A survey drone's body is closed by two shells that meet on the centreline. This is the left one. It keeps out air and rain and fairs into the wing; frames inside carry the main loads.

Datum: X left of the centreline, Y aft from the nose, Z up from the ground, in mm.

- Body: 1560 long, 205 half width, Z 326 to 644.
- Wing root at X 240: chord 440, nose at Y 866, Z 535.
- Front hatch: Y 155 to 780 along its lower edge, which starts at Z 480 and rises 7° aft. The front edge leans 31° forward, to about Y 110 on the centreline.
- Rear hatch: 250 x 334, corner radius 25, centred at Y 1252.
- Leg bars 30 wide cross the belly at Y 769 and 1414.
- Lens, 72 across, at Y 600.
- Switch well, 138 x 36, at Y 210.
- Wing-lock screws with 9 mm stems at X 215, Y 944, 1050 and 1218.
- Fuel coupling, 20 across, at X 52, Y 1345.
- Tank vent pipe, 6 across, at X 52, Y 1378; drain of the tank bay at X 20, Y 1215.
- Two antennas with M10 studs and 17 mm seats, on the centreline of the deck at Y 841 and 1058.
- Breather with a 6.3 mm stem, on the deck at X 98, Y 800.
- Hatch latch at Y 458, with two 3 mm studs 10 and 22 below the front hatch's edge.
- Strong sun, light rain; 100 a year, without steel moulds.

A large, double-curved shell at 100 a year suits vacuum forming over a cheap tool. ABS sheet forms easily, bonds to frames and takes the white paint that keeps the sun's heat down. The wall is 2 mm, since frames carry the load. The sheet stretches most at the wing fairing: at Y 1050 the skin runs about 640 mm round a section 269 high, so the sheet must start 5 mm thick to leave 2.1 on average there. Amidships, with about 555 mm round a section 300 high, it leaves 2.7.

ABS has a weak spot here: petrol softens and cracks it, and drips reach the belly at the coupling, the tank vent and the drain. So before assembly the belly from Y 930 aft gets a coat of petrol-proof two-part epoxy inside and on its routed edges, with the bond lines masked. Outside, the white paint is a petrol-proof two-part polyurethane, since drips from the coupling and the vent run along the skin. The right shell and the two strips that lap the seam there are ABS as well, and the same protection is asked of their designers.

The shell leaves its tool sideways, away from the centreline. Deck and belly would lie parallel to that pull, so both fall away at about 3° from the centre. The wing fairing is formed in one piece with the body, with a 4 mm fillet below, which saves a joint at the root.

Every opening is routed after forming, because a formed edge is not accurate enough for a hatch. Both hatches get a 0.8 mm seam. The leg slots are 33 wide for the 30 mm bars, the lens port is 84 across, and the lock screws pass 10 mm holes. The coupling has a 22 mm port, 1 mm clear all round.

The breather's 6.5 mm hole is drilled square to the skin, without a flat. The deck slopes about 13.5° there, and a level flat, 10 across, would leave only 0.1 mm of wall on the high side. The breather must lean 13.5° with its hole and sit on the skin itself, at Z 588.3, which is 0.8 mm higher than on a flat. Both are asked of the designer who places it.

CAD program (CadQuery, mm):

```python
"""Pod left."""

import math
import cadquery as cq

HALF_SEAM = 0.09
SIDES = (1, -1)  # left and right, or upper and lower
POD_WALL = 2  # ABS; epoxy keeps petrol off the belly and its routed edges from Y 930 aft
POD_ROWS = [  # station, half width, top, chine, belly
    (0, 12, 429, 417, 405), (30, 57, 477, 422, 386), (100, 125, 547, 436, 358), (220, 178, 613, 459, 336),
    (400, 202, 644, 483, 326), (620, 205, 626, 509, 326), (850, 205, 598, 531, 326), (1050, 203, 595, 535, 326),
    (1250, 190, 586, 523, 326), (1420, 154, 575, 506, 328), (1560, 104, 570, 495, 384)]
POD_LENGTH = POD_ROWS[-1][0]
DECK_SHAPE, BELLY_SHAPE = (0.58, 0.22), (0.74, 0.12)  # fullness, lean at the chine
KEEL_DRAFT = 0.05
SEAM = 0.8
HATCH_FRONT, HATCH_REAR, HATCH_RAKE, HATCH_CORNERS = 155, 780, 31, (30, 5)
SILL_Z = 480
SILL_RISE = 7
LID_Y = 1252
LID_SIZE = (250, 334)
LID_CORNER = 25
LATCH_Y = 458
LATCH_STUDS = (-22, -10)
PUCK_Y = 841
AERIAL_Y = 1058
VENT_AT = (98, 800)
AERIAL_STUD = 10
AERIAL_SEAT = 17
SPOT_DEPTH = 0.8
FLOOR_Z = 365
RAIL_Z = 526
BAY_Y = 600
CAMERA_Y = BAY_Y
LENS_PORT = 84
COUPLING_AT = (52, 1345)
COUPLING_PORT = 22
VENT_PIPE_AT = (52, 1378)
DRAIN_AT = (20, 1215)
DRAIN = 6.5
WELL = (138, 36)
WELL_Y = 210
LEG_Y = (769, 1414)
LEG_BAR = (30, 12, 3)
LEG_SLOTS = (230, 188)
WING_Z = 535
ROOT_X, ROOT_NOSE, ROOT_CHORD = 240, 866, 440
WING_THICK, WING_CAMBER = 0.13, 0.03
FOIL_STEPS = (0, 0.06, 0.13, 0.22, 0.33, 0.45, 0.57, 0.69, 0.8, 0.9, 1)
STUB_BLEND = 4  # radius of the fillet under the root fairing
STUB_ROWS = [  # x, nose, chord, depth over the root's, radius of the trailing edge, sweep of the nose
    (70, 690, 720, 1.28, 9, 35), (130, 735, 640, 1.24, 7.5, 40), (185, 790, 555, 1.15, 6, 55), (215, 842, 476, 1.07, 5, 55),
    (ROOT_X, ROOT_NOSE - 1, ROOT_CHORD + 2, 1, 4, 25)]
SPAR_Y = 1050
SPAR_Z = 546
PIN_Y = (944, 1218)
KNOB_X = 215
KNOB_STEM = 9


def between(rows, at):
    """The row at a station, on smooth curves that never overshoot the given rows."""
    rates = [[(v - u) / (b[0] - a[0]) for u, v in zip(a, b)] for a, b in zip(rows, rows[1:])]
    slopes = [rates[0], *([2 * p * q / (p + q) if p * q > 0 else 0 for p, q in zip(a, b)] for a, b in zip(rates, rates[1:])), rates[-1]]
    k = max([0, *(i for i, row in enumerate(rows[:-1]) if row[0] <= at)])
    h = rows[k + 1][0] - rows[k][0]
    t = (at - rows[k][0]) / h
    return [(1 + 2 * t) * (1 - t) ** 2 * a + t * (1 - t) ** 2 * h * p + t * t * (3 - 2 * t) * b + t * t * (t - 1) * h * q
            for a, b, p, q in zip(rows[k], rows[k + 1], slopes[k], slopes[k + 1])]


def pod_line(y, t, upper=True):
    """A point (x, z) of the deck or the belly at a station; t runs from 0 on the centre line to 1 at the chine."""
    _, half, top, chine, belly = between(POD_ROWS, y)
    keel, (full, lean) = (top, DECK_SHAPE) if upper else (belly, BELLY_SHAPE)
    start, end = cq.Vector(0, keel), cq.Vector(half, chine)
    corner = cq.Vector(half - lean * abs(keel - chine), keel - math.copysign(KEEL_DRAFT * half, keel - chine))
    first, second = start + (corner - start) * full, end + (corner - end) * full
    return start * (1 - t) ** 3 + first * (3 * t * (1 - t) ** 2) + second * (3 * t * t * (1 - t)) + end * t ** 3


def pod_point(y, t, upper=True, inset=0.0):
    """The same point so far inside the skin."""
    point = pod_line(y, t, upper)
    along = (pod_line(y, t + 0.001, upper) - point).normalized()
    out = cq.Vector(1, 0) if t == 1 else (cq.Vector(0, 1) if t == 0 else cq.Vector(-along.y, along.x)) * (1 if upper else -1)
    slope = (pod_line(y + 0.1, t, upper) - point).dot(out) / 0.1
    return point - out * (inset * math.hypot(1, slope))


def pod_outline(y, inset=0.0):
    quarters = [[pod_point(y, k / 6, upper, inset) for k in range(7)] for upper in (True, False)]
    outline = cq.Wire.assembleEdges([
        cq.Edge.makeSpline([cq.Vector(s * p.x, p.y) for p in points], parameters=list(range(7)))
        for points in quarters for s in SIDES])
    return outline.moved(cq.Location(cq.Plane.named("XZ", (0, y, 0))))


def pod_body(inset=0.0, start=0.0, end=POD_LENGTH, count=36):
    """The pod, or a length of it, as one solid."""
    stations = [start + (end - start) * (0.25 * k / count + 0.75 * math.sin(k / count * math.pi / 2) ** 2) for k in range(count + 1)]
    return cq.Solid.makeLoft([pod_outline(y, inset) for y in stations])


def on_deck(y, x=None, z=None):
    """The point of the deck at a station that has this x, or this z."""
    low, high = 0.0, 1.0
    for _ in range(24):
        middle = (low + high) / 2
        point = pod_line(y, middle)
        low, high = (middle, high) if (point.x < x if z is None else point.y > z) else (low, middle)
    return cq.Vector(point.x, y, point.y)


def foil_point(chord, thick, camber, side, step, edge):
    """A point of a four-digit aerofoil; step is the root of its share of the chord."""
    u = step * step
    half = 5 * thick * (0.2969 * step - 0.126 * u - 0.3516 * u ** 2 + 0.2843 * u ** 3 - 0.1036 * u ** 4)
    return cq.Vector(u * (chord - edge), (4 * camber * u * (1 - u) + side * half) * chord + side * edge * u ** 3)


def foil_wire(upper, lower):
    """Two faces from nose to tail, closed by a round trailing edge."""
    faces = [cq.Edge.makeSpline(points, parameters=list(FOIL_STEPS)) for points in (upper, lower)]
    tail = (upper[-1] + lower[-1]) * 0.5 + cq.Vector((upper[-1].y - lower[-1].y) / 2, 0)
    return cq.Wire.assembleEdges([*faces, cq.Edge.makeThreePointArc(upper[-1], tail, lower[-1])])


def foil(chord, thick, camber, inset, edge):
    """A closed aerofoil with its nose at the origin, so far inside the skin."""
    faces = []
    for side in SIDES:
        points = [cq.Vector(inset, 0)]
        for step in FOIL_STEPS[1:-1]:
            point = foil_point(chord, thick, camber, side, step, edge)
            way = (foil_point(chord, thick, camber, side, step + 0.001, edge) - point).normalized()
            points.append(point + cq.Vector(way.y, -way.x) * (side * inset))
        faces.append(points + [cq.Vector(chord - edge, side * max(edge - inset, 0.3))])
    return foil_wire(*faces)


def stub_outline(row, inset=0.0, past=0):
    """The section of the root fairing at a row, or so far past it."""
    x, nose, chord, depth, edge, sweep_angle = row
    ratio, lost = ROOT_CHORD / chord, inset / math.cos(math.radians(sweep_angle)) - inset
    outline = foil(chord - 1.3 * lost, WING_THICK * depth * ratio, WING_CAMBER * ratio, inset, edge)
    return outline.moved(cq.Location(cq.Plane.named("YZ", (x + past, nose + lost, WING_Z))))


def pod_with_stub(inset=0.0):
    """The pod with the fairing that leads to the left wing's root, or the room inside it."""
    body = cq.Workplane(obj=pod_body(inset, -0.5, POD_LENGTH + 3) if inset else pod_body())
    stub = cq.Workplane(obj=cq.Solid.makeLoft([stub_outline(row, inset) for row in STUB_ROWS]))
    underside = cq.Workplane(origin=(0, 835, 400)).box(300, 665, 144, centered=False)
    skins = [piece.shells().val() for piece in (body, stub)]

    def where_skins_meet(edge):
        middle = cq.Vertex.makeVertex(*edge.positionAt(0.5).toTuple())
        return all(middle.distance(skin) < 0.01 for skin in skins)

    blend = (
        body.intersect(underside)
        .union(stub.intersect(underside))
        .edges().filter(where_skins_meet)
        .fillet(STUB_BLEND + inset)
    )
    pod = body.union(stub).cut(underside).union(blend)
    if inset:
        mouth = cq.Solid.makeLoft([stub_outline(STUB_ROWS[-1], inset + 0.05 * past, past) for past in (0, 6)], True)
        pod = pod.union(cq.Workplane(obj=mouth))
    return pod


def square_to_deck(x, y):
    """A plane on the deck, with Z square to it."""
    point, across, along = (on_deck(y + j, x + i) for i, j in ((0, 0), (1, 0), (0, 1)))
    return cq.Plane(point, across - point, (across - point).cross(along - point))


def latch_place():
    """On the seam of the hatch: Y up the skin, Z out of it."""
    z = SILL_Z + (LATCH_Y - HATCH_FRONT) * math.tan(math.radians(SILL_RISE))
    point = on_deck(LATCH_Y, z=z)
    along = on_deck(LATCH_Y + 1, z=z + math.tan(math.radians(SILL_RISE))) - point
    return cq.Plane(point, along, along.cross(on_deck(LATCH_Y, z=z + 1) - on_deck(LATCH_Y, z=z - 1)))


def circles(diameter, points, start, end, plane="XY"):
    """Round cutters between two heights over a plane."""
    return cq.Workplane(plane).workplane(offset=start).pushPoints(points).circle(diameter / 2).extrude(end - start)


def opening(size, y, radius, start, end, play=0.0):
    """A cutter with round corners, on the centre line."""
    return (
        cq.Workplane(origin=(0, y, start))
        .rect(size[0] + 2 * play, size[1] + 2 * play)
        .extrude(end - start)
        .edges("|Z").fillet(radius)
    )


def hatch_room(play=0.0):
    """The front hatch, drawn from the side."""
    height, rear = 250, HATCH_REAR + play
    rake, rise = math.tan(math.radians(HATCH_RAKE)), math.tan(math.radians(SILL_RISE))
    front, sill = HATCH_FRONT - play / 2, SILL_Z - play
    sill_rear = sill + (rear - front) * rise
    return (
        cq.Workplane("YZ").workplane(offset=-10)
        .polyline([(front, sill), (rear, sill_rear), (rear, sill + height), (front - height * rake, sill + height)])
        .close()
        .extrude(ROOT_X + 10)
        .edges("|X").edges(cq.selectors.NearestToPointSelector((0, rear, sill_rear)))
        .fillet(HATCH_CORNERS[1] + play)
        .edges("|X").edges(cq.selectors.NearestToPointSelector((0, front, sill)))
        .fillet(HATCH_CORNERS[0] + play)
    )


def spot_hole(y, diameter, spot):
    """A flat spot on the deck with a hole through it."""
    z = round(on_deck(y, 0).z - SPOT_DEPTH, 1)
    return circles(diameter, [(0, y)], z - 8, z).union(circles(spot, [(0, y)], z, z + 6))


left = cq.Workplane(origin=(HALF_SEAM, -10, 300)).box(300, POD_LENGTH + 20, 400, centered=False)

shell = (
    pod_with_stub()
    .intersect(left)
    .cut(pod_with_stub(POD_WALL))
    .cut(hatch_room(SEAM))
    .cut(opening(LID_SIZE, LID_Y, LID_CORNER + SEAM, RAIL_Z, RAIL_Z + 100, SEAM))
    .cut(circles(KNOB_STEM + 1, [(KNOB_X, y) for y in (*PIN_Y, SPAR_Y)], SPAR_Z, SPAR_Z + 60))
)
for y in (PUCK_Y, AERIAL_Y):
    shell = shell.cut(spot_hole(y, AERIAL_STUD + 0.5, AERIAL_SEAT + 1))
for y, length in zip(LEG_Y, LEG_SLOTS):
    shell = shell.cut(opening((length, LEG_BAR[0] + 3), y, 3.5, 0, FLOOR_Z + 20))
shell = (
    shell
    .cut(circles(LENS_PORT, [(0, CAMERA_Y)], 0, FLOOR_Z))  # camera port
    .cut(opening(WELL, WELL_Y, 6, 0, FLOOR_Z))  # switch well
    .cut(circles(DRAIN, [DRAIN_AT], 0, FLOOR_Z))  # drain of the tank bay
    .cut(circles(3.2, [(0, y) for y in LATCH_STUDS], -8, 2, latch_place()))
    .cut(circles(6.5, [(0, 0)], -8, 2, square_to_deck(*VENT_AT)))  # breather
)
for diameter, at in ((COUPLING_PORT, COUPLING_AT), (DRAIN, VENT_PIPE_AT)):  # fuelling point and tank vent
    shell = shell.cut(circles(diameter, [at], 0, FLOOR_Z))

result = shell
```
